Each of the two AA cells in a toy's remote needs a terminal at the upper end of the bay, and a wire leads from it to the circuit. Measured from the cell's axis, x across and y toward the battery door, in mm:
- The bay's end wall backs the terminal.
- The floor lies at y −7.3 and is 1.2 thick, with one slot of 2.96 × 0.48 under the axis.
- The other cell's axis is 15 away, with a terminal of opposite polarity. The two must never touch.
- The same piece serves as plus, against the cell's cap, and as minus, with a coil spring of 5.5 soldered on.
- The wire is soldered on behind the floor.
- 40 mA at 3 V; cells are changed by children's parents.
- 200,000 pieces a year.

One flat blank can do both jobs if it is wide enough for the spring and narrow enough to keep clear of its neighbour. At 9 mm it carries the 5.5 mm spring with room for solder, and leaves 6 mm between the two terminals.

It is blanked from 0.5 mm brass strip and nickel plated, for a contact face that doesn't tarnish and still takes solder. The end wall takes the spring's push, so the plate needs no stiffening bend.

Below, the plate narrows to a 3 mm tag that is pressed through the slot. Shoulders stop it on the floor, and barbs 3.6 mm wide catch behind. The tag goes on for 3.2 mm past the barbs, which is where the wire is soldered. The plate's two top corners are cut off.

The part in FreeCAD (millimetres):

```python
"""Cell contact."""

import FreeCAD as App
import Part
from FreeCAD import Vector

CONTACT_T = 0.5


def both(half):
    """A symmetric outline from its right half."""
    return (*half, *((-x, y) for x, y in reversed(half) if x))


def flat(path):
    """The outline as a face in x and y."""
    points = [Vector(x, y, 0) for x, y in path]
    return Part.Face(Part.makePolygon(points + points[:1]))


TAG = ((1.2, -11.8), (1.4, -10.2), (1.8, -8.6), (1.5, -8.6), (1.5, -7.3), (3, -7.3), (4.5, -4))  # half of it; its barbs catch behind the bay's floor
CONTACT_OUTLINE = both((*TAG, (4.5, 2.8), (3.5, 3.8)))

contact = flat(CONTACT_OUTLINE).extrude(Vector(0, 0, CONTACT_T))

result = contact
Part.show(result)
```
